This part ends a robot's motor stack, holds the shaft's bearing and ties the stack to its lift. 400 a year; vacuum inside, air outside. Datum: the face toward the motor, z outward.

- Motor ring: spigot 150 × 5 mm, sealed.
- Crossed roller bearing: outside 100 mm, from z = 11 to 24. A 5 mm clamp, 124 mm across, holds it from the motor side with eight M4 on a 112 mm circle, first at 22.5°.
- Six M6 tie screws on 168 mm, first at 30°; heads seat at z = 11.
- Outer flange at z = 30: spigot 92 × 5 mm, sealed; six M5 on 150 mm, first at 0°.
- Lift plates at ±90°, 92 mm from the axis, each on 1 mm shims that meet this part at 91 mm: M6 at ±41 mm, z = 18.
- Cable bars at ±24°, 104 mm out: M5 at z = 8.
- Loads: 50 N m tilt, held by the lift plates; 3,000 N lift through the outer flange.

One turned aluminium ring can hold both spigot bores and the bearing seat on the same axis. It starts as tube and finishes 210 mm across and 30 mm high.

The bearing seat is 12.85 mm deep for a 13 mm ring. The ring stands 0.15 mm proud, so the clamp grips it first and then springs down onto the face. Behind the bearing a lip with a 92 mm bore forms the stop and takes the outer flange. Each mouth has an O-ring seat, 3.8 mm wide and 2.3 mm deep.

The outside diameter comes from the lift plates. At 91 mm from the axis, a 210 mm disc gives a flat about 105 mm wide, enough for threads at ±41 mm. These M6 threads are 15 mm deep. At the flange six M5 screws share the lift force, 3,000/6 = 500 N each, in threads 12 mm deep. Two shallower flats serve the cable bars.

The tie screws' heads sink 19 mm, clear of the flange. At 90° their counterbore comes within 1.5 mm of the flat.

The model, in FreeCAD:

```python
"""Bearing head."""

import math
import FreeCAD as App
import Part
from FreeCAD import Vector

LEAD_IN = 0.5
MAIN_NIP = 0.15  # the bearing's outer ring stands so far proud of its seat; the rim of its clamp springs down onto the face round the seat
PITCH = {3: 0.5, 4: 0.7, 5: 0.8, 6: 1, 8: 1.25}
TAP_DRILL = {3: 2.5, 4: 3.3, 5: 4.2, 6: 5}
CLEARANCE = {3: 3.4, 4: 4.5, 5: 5.5, 6: 6.6, 8: 9}
COUNTERBORE = {3: 6.5, 4: 8, 5: 9.5, 6: 11}
DRILL_POINT = 140
SEAL_DEEP = 2.3
SEAL_WIDE = 3.8

ORIGIN = Vector(0, 0, 0)
X_AXIS, Y_AXIS, Z_AXIS = Vector(1, 0, 0), Vector(0, 1, 0), Vector(0, 0, 1)


def polar(r, angle, at=(0, 0)):
    return at[0] + r * math.cos(math.radians(angle)), at[1] + r * math.sin(math.radians(angle))


def bolt_circle(d, count, start=0, at=(0, 0)):
    return [polar(d / 2, start + 360 * k / count, at) for k in range(count)]


def top(points, z):
    """Places on a face that looks up."""
    return [App.Placement(Vector(x, y, z), App.Rotation()) for x, y in points]


def under(points, z):
    """Places on a face that looks down."""
    return [App.Placement(Vector(x, y, z), App.Rotation(X_AXIS, 180)) for x, y in points]


def wall(angle, r, spots):
    """Places (across, z) on an upright face that looks toward the angle, r from the axis."""
    turn = App.Placement(ORIGIN, App.Rotation(Z_AXIS, angle))
    return [turn * App.Placement(Vector(r, across, z), App.Rotation(Y_AXIS, 90)) for across, z in spots]


def seal_mouth(d, z, way):
    """Corners of a bore's mouth in the face z (way 1: it looks up) with its O-ring seat, from the bore outward."""
    floor = z - way * SEAL_DEEP
    return [(d / 2, floor, LEAD_IN), (d / 2 + SEAL_WIDE, floor), (d / 2 + SEAL_WIDE, z)]


BODY_D = 305
BAR_ANGLE = 24
BAR_FLAT = 104
BAR_SCREW_Z = 8
STATOR_D = 150
HEAD_H = 30
TIE_SCREWS = bolt_circle(168, 6, 30)
TIE_SINK = 19
HEAD_D, HEAD_FLAT, HEAD_BORE, HEAD_ROOM = 210, 91, 92, 11
MAIN_BEARING = (70, 100, 13)  # crossed roller bearing: bore, outside, width
CLAMP_SCREWS = bolt_circle(112, 8, 22.5)
FLANGE_SCREWS = bolt_circle(150, 6)
SIDE_SCREW_X = 41
SIDE_SCREW_Z = 18


def chamfered(profile):
    """The corners (r, z) of a turned section; a third number chamfers that corner."""
    points = []
    for before, corner, after in zip(profile[-1:] + profile[:-1], profile, profile[1:] + profile[:1]):
        if len(corner) == 2:
            points.append(corner)
            continue
        for other in (before, after):
            share = corner[2] / math.dist(corner[:2], other[:2])
            points.append(tuple(c + (o - c) * share for c, o in zip(corner[:2], other[:2])))
    return points


def turned(profile):
    points = [Vector(r, 0, z) for r, z in chamfered(profile)]
    section = Part.Face(Part.makePolygon(points + points[:1]))
    return section.revolve(ORIGIN, Z_AXIS, 360)


def stepped_hole(places, *corners):
    """A hole down -z from each place, given by the corners (diameter, depth) of its wall."""
    profile = [(0, -corners[0][1])] + [(d / 2, -depth) for d, depth in corners]
    if corners[-1][0]:
        profile.append((0, -corners[-1][1]))
    hole = turned(profile)
    return [hole.transformed(place.toMatrix()) for place in places]


def drill_point(d):
    return d / 2 / math.tan(math.radians(DRILL_POINT / 2))


def tapped_hole(places, size, depth):
    core, drilled = TAP_DRILL[size], depth + 1.6 * PITCH[size]
    return stepped_hole(places, (size, 0), (size, depth), (core, depth), (core, drilled), (0, drilled + drill_point(core)))


def counterbored_hole(places, size, depth, sink):
    return stepped_hole(places, (COUNTERBORE[size], 0), (COUNTERBORE[size], sink), (CLEARANCE[size], sink), (CLEARANCE[size], depth))


def flats(x, *angles):
    """All beyond x in each of these directions."""
    box = Part.makeBox(BODY_D, BODY_D, BODY_D, Vector(x, -BODY_D / 2, -BODY_D / 2))
    return [box.rotated(ORIGIN, Z_AXIS, angle) for angle in angles]


BEARING_HEAD = [(HEAD_BORE / 2, HEAD_ROOM + MAIN_BEARING[2]), (MAIN_BEARING[1] / 2, HEAD_ROOM + MAIN_BEARING[2]), (MAIN_BEARING[1] / 2, HEAD_ROOM + MAIN_NIP, LEAD_IN), (STATOR_D / 2, HEAD_ROOM + MAIN_NIP),
                *seal_mouth(STATOR_D, 0, -1), (HEAD_D / 2, 0, 1), (HEAD_D / 2, HEAD_H, 1), *seal_mouth(HEAD_BORE, HEAD_H, 1)[::-1]]

head = turned(BEARING_HEAD)
for cutter in flats(HEAD_FLAT, 90, -90) + flats(BAR_FLAT, BAR_ANGLE, -BAR_ANGLE):
    head = head.cut(cutter)

holes = tapped_hole([wall(side * BAR_ANGLE, BAR_FLAT, [(0, BAR_SCREW_Z)])[0] for side in (1, -1)], 5, 9.5)
holes += counterbored_hole(top(TIE_SCREWS, HEAD_H), 6, HEAD_H, TIE_SINK)
holes += tapped_hole(top(FLANGE_SCREWS, HEAD_H), 5, 12)
holes += tapped_hole(under(CLAMP_SCREWS, HEAD_ROOM + MAIN_NIP), 4, 8.5)
holes += tapped_hole([p for angle in (90, -90) for p in wall(angle, HEAD_FLAT, [(SIDE_SCREW_X, SIDE_SCREW_Z), (-SIDE_SCREW_X, SIDE_SCREW_Z)])], 6, 15)
head = head.cut(holes)

result = head
Part.show(result)
```
